- Coil round one tooth of a 36-tooth stator; 36,000 a year.
- The coated tooth is 2.6 mm wide and 10.2 mm high. Measured from the motor's axis, the coil's room runs from radius 27.5 at the yoke to the tooth's shoe, whose coated underside slopes from 34.9 at the tooth to 35.1 at its edge. Teeth stand every 10°, and wire enters between the shoes through a gap of 1.4 mm, about 1.0 mm once they are coated.
- Along the axis there is 7.4 mm from mid-tooth to turning spokes on one side. On the other side the links between coils cross near the yoke, so both ends must come out there.
- Four coils in series make a strand; three strands in parallel make a phase, star connected.
- Supply 24 V. The motor must reach 1,776 rpm without load, with 21 pole pairs; each turn links an estimated 0.0315 mWb.
- A strand carries 2.2 A rms continuously and 10.7 A crest for two seconds.

Speed sets the turns. A phase gets 24/√3 = 13.9 V, and at 1,776 rpm the field turns at 3,906 rad/s, so the linkage may be 3.55 mWb at most. Over four coils that is 28 turns each; I take 27 for a little margin.

The wire is enamelled copper, 0.45 mm bare and 0.5 mm overall, wound in place because the shoe closes the tooth. Fourteen turns run outward along the tooth and thirteen come back on top, so start and finish both lie at the yoke. The first layer clears the coated flanks by 0.05 mm. The coil ends 6.3 mm from mid-tooth, 1.1 mm short of the spokes. At the yoke, where room is tightest, neighbouring coils stay 0.25 mm apart.

The continuous current is 2.2 A in 0.159 mm², about 14 A/mm². That is high, so the winding depends on close contact with the tooth to shed its heat.

CAD program (build123d, mm):

```python
"""Stator coil.

x runs outward along the tooth, from 0 at radius 27.8 on the motor's axis; z = 0 is mid-tooth, and the spokes lie toward +z.
Both ends point toward -z, where the wire runs on uncut into the links, which are not drawn.
"""

from build123d import *

WIRE_D, WIRE_PITCH = 0.5, 0.51  # 0.45 mm copper in class 200 enamel
TURNS = 27
FIRST_LAYER = 14
COIL_HALF_W = 1.6
COIL_HALF_H = 5.5
COIL_BEND = 0.75
COIL_TAIL = 5.7


def coil_corners():
    """Corners of the wire, each with its bend radius: out along the tooth in the first layer, and back in the second."""
    out, corners = 2 * FIRST_LAYER, []
    for k in range(2 * TURNS):
        way = (-1) ** k
        x = (k if k < out else 2 * out - 2 - k) * WIRE_PITCH / 2
        before, after = WIRE_PITCH * (k >= out), WIRE_PITCH * (k + 1 >= out)
        y = way * (COIL_HALF_W + before)
        corners += [(Vector(x, y, -way * (COIL_HALF_H + before)), COIL_BEND + before), (Vector(x, y, way * (COIL_HALF_H + after)), COIL_BEND + before)]
    for end in (0, -1):
        corners[end] = (Vector(corners[end][0].X, corners[end][0].Y, -COIL_TAIL), 0)
    return corners


def make_wire(path, d):
    with BuildPart() as wire:
        with BuildSketch(Plane(path @ 0, z_dir=path % 0)):
            Circle(d / 2)
        sweep(path=path)
    return wire.part


corners = coil_corners()
with BuildLine() as line:
    here = corners[0][0]
    for (a, _), (b, radius), (c, _) in zip(corners, corners[1:], corners[2:]):
        into, onward = (Vector(0, leg.Y, leg.Z).normalized() for leg in (b - a, c - b))
        advance = Vector((c.X - a.X) / 2, 0, 0)  # the wire moves along the tooth in its bends
        start = Vector(here.X, b.Y, b.Z) - into * radius
        Line(here, start)
        here = start + (into + onward) * radius + advance
        Bezier(start, start + into * radius * 0.55, here - onward * radius * 0.55, here)
    Line(here, corners[-1][0])

result = make_wire(line.wire(), WIRE_D)
```
